A small six-legged wall climber has a body made of two equal plates, one above and one below its six hip mounts. Four plates are needed a year. Design the plate; the datum is its centre, in mm.

- End mounts: 2.2 mm screws at x = ±31.5 and ±38.5, y = ±52. Side mounts: the same screws at x = ±56, y = 3.5 and 10.5.
- Each mount also has two 2 mm pegs, 2.5 long, in line with its screws and 10.5 to either side of its middle.
- The mounts' upright faces stand at x = ±60.25 and y = ±56.25.
- Four M3 screws at (±46, ±39) carry the electronics.
- Connectors and an 86 × 54 controller stand up through the middle. They fill |x| ≤ 50.5 with |y| ≤ 33, and |x| ≤ 37.5 with |y| ≤ 37.
- Each mount loads the plate in its plane with up to 4 N.
- Six cable bundles are tied down near the mounts with cable ties of 1.8 × 0.8 mm, at places found during wiring.
- Indoor use.

Everything that this plate carries passes straight through it, so a flat laser-cut piece does the job and needs no tooling. I take 3 mm black acrylic, 120 × 112 mm, which stays 0.25 mm inside the mounts' faces.

The connectors decide the opening. It leaves rails 8 mm wide and thickens to 19 × 21 mm gussets at the corners, where the M3 screws need material. The thinnest web beside those 3.2 mm holes is 2.4 mm.

The mounts' screws and pegs all fall on a 7 mm pitch. I therefore run 14 holes of 2.4 mm along every rail. They serve the screws and pegs, and the spare ones take cable ties wherever the wiring wants them.

With 4 N in the middle of a 70 mm side rail, the moment is 4 × 70 / 4 = 70 N·mm. The section through a hole has a modulus of 31 mm³, which gives 2.3 MPa, little for acrylic. The opening's corners are rounded, 4 mm at the gussets and 1.5 mm elsewhere, to avoid sharp notches.

The model, in CadQuery:

```python
"""Frame."""

import cadquery as cq

FRAME_W, FRAME_L, FRAME_T = 120, 112, 3
RAIL = 8
GUSSET_W, GUSSET_L, GUSSET_R = 19, 21, 4
CORNER_R = 1
HOLE_PITCH, FRAME_HOLE = 7, 2.4
RAIL_HOLES = 14
BOARD_HOLE = 3.2
BOARD_HOLE_X, BOARD_HOLE_Y = 46, 39
BOARD_HOLES = [(i * BOARD_HOLE_X, j * BOARD_HOLE_Y) for i in (1, -1) for j in (1, -1)]

opening = (
    cq.Workplane("XY")
    .rect(FRAME_W - 2 * RAIL, FRAME_L - 2 * GUSSET_L)
    .extrude(FRAME_T)
    .union(
        cq.Workplane("XY")
        .rect(FRAME_W - 2 * GUSSET_W, FRAME_L - 2 * RAIL)
        .extrude(FRAME_T)
    )
)
opening = (
    opening.edges("|Z")
    .filter(
        lambda e: abs(e.Center().x) < FRAME_W / 2 - RAIL - 1
        and abs(e.Center().y) < FRAME_L / 2 - RAIL - 1
    )
    .fillet(GUSSET_R)
    .edges("|Z and (>X or <X or >Y or <Y)")
    .fillet(FRAME_T / 2)
)

frame = (
    cq.Workplane("XY")
    .rect(FRAME_W, FRAME_L)
    .extrude(FRAME_T)
    .edges("|Z")
    .fillet(CORNER_R)
    .cut(opening)
    .faces(">Z")
    .workplane(origin=(0, 0, FRAME_T))
    .rarray(HOLE_PITCH, FRAME_L - RAIL, RAIL_HOLES, 2)
    .hole(FRAME_HOLE)
    .rarray(FRAME_W - RAIL, HOLE_PITCH, 2, RAIL_HOLES)
    .hole(FRAME_HOLE)
    .pushPoints(BOARD_HOLES)
    .hole(BOARD_HOLE)
)

result = frame
```
